- A propeller for a toy quadcopter, turning clockwise seen from above. Two of the four rotors turn anticlockwise, and their propellers fit the same shaft.
- It mounts on a plain 1.0 mm steel shaft whose end is at z = 31.2. The motor housing below ends at z = 26.3.
- The nearest rotor axis is 61.9 mm away and carries a disc of the same size. The discs must not touch when the arms have play.
- Folded, one of its tips lies over the craft's roof, which reaches about z = 28.4. The next rotor's axis is then 12.0 mm away, and its blades lie beside these at the same height.
- Hover: 13 g of lift at 18,000 rpm with 0.6 mN·m. Full power: 23 g at 24,000 rpm with 1.05 mN·m.
- It will hit walls, furniture and fingers. Owners replace it by hand, without tools.
- Yearly need: 400,000.

Frequent knocks call for a blade that bends and recovers, so I use moulded polypropylene.

The diameter is 54 mm. That leaves 7.9 mm to the neighbouring disc, while a smaller disc would need more power for the same lift. There are two blades, with a plan width of 7.6 mm at 16 mm radius. The blade angle falls from 35° at the root to 11° at the tip, because the outer sections move faster. Thickness falls from 1.1 to 0.3 mm. The nose is round, and the trailing edge stays at 0.2 mm so that the mould fills.

The hub is 4.3 mm across and starts at z = 26.6, just clear of the housing. Its bore is a 0.9 mm square on the 1.0 mm shaft. The four flats grip, and displaced plastic flows into the corners. The grip is about 4 mm long, with a conical lead-in. A 0.66 mm hole runs on through the top of the hub.

The anticlockwise propeller has the same hub, size and colour. In this one's place it would push its corner of the craft down and tip it over at take-off. Both blades therefore carry a raised letter A on the upper face, 2 mm high and 0.2 mm proud, at about 8 mm radius. With one on each blade, the propeller stays balanced. I ask the designer of the anticlockwise propeller for a B of the same size, and the leaflet has to show that A belongs at front left and rear right.

CAD program (CadQuery, mm):

```python
"""Propeller A."""

import math
import cadquery as cq

SHAFT_D = 1.0
SHAFT_TOP = 31.2
SHAFT_GRIP = 0.1
PROP_R = 27.0
HUB_R = 2.15
HUB_Z = (26.6, 33.5)
CAMBER = 0.02
TRAILING_EDGE = 0.2
TAPER = 1.5  # the larger, the nearer to the trailing edge the blade thins; at 1.5 mostly over the last 2 mm, so that the edge fills
BLADE = [(1.0, 1.6, 30.0, 35, 1.1), (2.4, 1.9, 30.0, 32, 1.07), (6, 2.7, 30.0, 25, 1.0), (11, 3.5, 30.0, 19, 0.9), (16, 3.8, 30.1, 15, 0.85),
         (21, 3.35, 30.2, 13, 0.85), (24.5, 2.35, 30.3, 12, 0.85), (26.4, 1.2, 30.35, 11.5, 0.7), (PROP_R, 0.35, 30.38, 11, 0.3)]
# The letter A, its top toward the blade's tip: its outline, the eye in it, and how far it is raised
LETTER = [(7.0, 0.9), (9.0, 0.2), (9.0, -0.2), (7.0, -0.9), (7.0, -0.58), (7.45, -0.42), (7.45, 0.42), (7.0, 0.58)]
LETTER_EYE = [(7.75, 0.32), (8.65, 0), (7.75, -0.32)]
LETTER_RISE = 0.2


def tan(degrees):
    return math.tan(math.radians(degrees))


def level(z):
    return cq.Workplane("XY", origin=(0, 0, z))


def blade_line(row, hand, across):
    """A point on the cambered middle line of a blade's section, y and z."""
    _, _, z, pitch, _ = row
    return across, z + hand * across * tan(pitch) - CAMBER * across**2


def aerofoil(row, hand):
    """A round nose, and a taper to the thin trailing edge."""
    r, half, _, pitch, thick = row
    under, upper = [], []
    for k in range(13):
        s = (1 - math.cos(k * math.pi / 12)) / 2
        tail = s ** (2 + TAPER * half)
        depth = thick / math.cos(math.radians(pitch)) * math.sqrt(1 - (1 - s) ** 4) * (1 - tail) + TRAILING_EDGE * tail
        y, z = blade_line(row, hand, hand * half * (1 - 2 * s))
        under.append((y, z - depth / 2))
        upper.append((y, z + depth / 2))
    return cq.Workplane("YZ", origin=(r, 0, 0)).spline(under).lineTo(*upper[-1]).spline(upper).wire().val()


def both_sides(body, blade):
    """The body with the blade, or what sits on it, on either side."""
    return body.union(blade).union(blade.rotate((0, 0, 0), (0, 0, 1), 180))


def propeller(hand):
    """Two blades along x. Hand 1 turns anticlockwise seen from above."""
    blade = cq.Workplane(obj=cq.Solid.makeLoft([aerofoil(row, hand) for row in BLADE]))
    (low, high), middle = HUB_Z, BLADE[0][2]
    hub = (
        cq.Workplane("XZ")
        .moveTo(0, low)
        .lineTo(HUB_R - 0.04, low)
        .lineTo(HUB_R, middle)
        .lineTo(HUB_R - 0.03, high - 1.1)
        .threePointArc((HUB_R - 0.35, high - 0.32), (HUB_R - 1.1, high))
        .lineTo(0, high)
        .close()
        .revolve(360, (0, 0, 0), (0, 1, 0))
    )
    # The bore's four flats grip the shaft, and what they yield flows into its corners
    bore = (
        level(low)
        .rect(SHAFT_D - SHAFT_GRIP, SHAFT_D - SHAFT_GRIP)
        .extrude(SHAFT_TOP - low)
        .edges("|Z")
        .fillet(0.15)
    )
    lead_in = (
        cq.Workplane("XZ")
        .polyline([(0, low), (0.8, low), (0.33, low + 0.5), (0.33, high), (0, high)])
        .close()
        .revolve(360, (0, 0, 0), (0, 1, 0))
    )
    return both_sides(hub, blade).cut(bore).cut(lead_in)


def make_propeller_a():
    plain = propeller(-1)
    # The letter follows the blade's upper face, and tells this propeller from the anticlockwise one
    letter = (
        level(HUB_Z[0])
        .polyline(LETTER)
        .close()
        .polyline(LETTER_EYE)
        .close()
        .extrude(6)
        .intersect(plain.translate((0, 0, LETTER_RISE)))
    )
    return both_sides(plain, letter)


result = make_propeller_a()
```
